A robot's drive wheel is keyed on its gearbox shaft. Something must close the end of the shaft and keep the wheel from working off.
- Shaft: 14 mm, with an M5 thread 14 mm deep in its end.
- The aluminium hub's face stands 0.5 mm beyond the shaft's end. Its bore is 14 mm, with a keyway 5 mm wide that reaches 9.3 mm from the axis.
- The wheel is dished 16.5 mm deep round the hub; part and screw head must stay inside that.
- Side load on the wheel: 200 N when the robot is shoved sideways.
- Floors are mopped daily, and wheels are changed in the field.
- Yearly need: 600.

Because the hub stands 0.5 mm proud of the shaft, a plain disc under an M5 screw clamps the hub and not the shaft. It has to bridge the bore and the keyway, whose corners lie 9.6 mm from the axis. I make it 22 mm across. After a 0.5 mm chamfer its flat face still reaches 10.5 mm, so it bears on a full ring of hub.

It is 3 mm thick with a 5.5 mm hole. A 16 mm screw then enters the shaft by 12.5 mm of the 14 available, and washer and 5 mm head together fill 8 of the dish's 16.5 mm.

Stainless 303 stands the mop water and turns cleanly. The washer is turned, drilled and parted from bar, then faced on the other side. Both rims are chamfered alike, so it can't be fitted the wrong way round.

The part in CadQuery (millimetres):

```python
"""End washer."""

import cadquery as cq

CLEAR = {3: 3.4, 4: 4.5, 5: 5.5, 6: 6.6, 8: 9}
LEAD_IN = 0.5
END_WASHER = (22, 3)

outside = END_WASHER[0]
bore = CLEAR[5]
length = END_WASHER[1]

result = (
    cq.Workplane("XY")
    .circle(outside / 2)
    .extrude(length)
    .faces("<Z or >Z")
    .edges()
    .chamfer(LEAD_IN)
    .faces(">Z")
    .workplane(origin=(0, 0, length))
    .hole(bore)
)
```
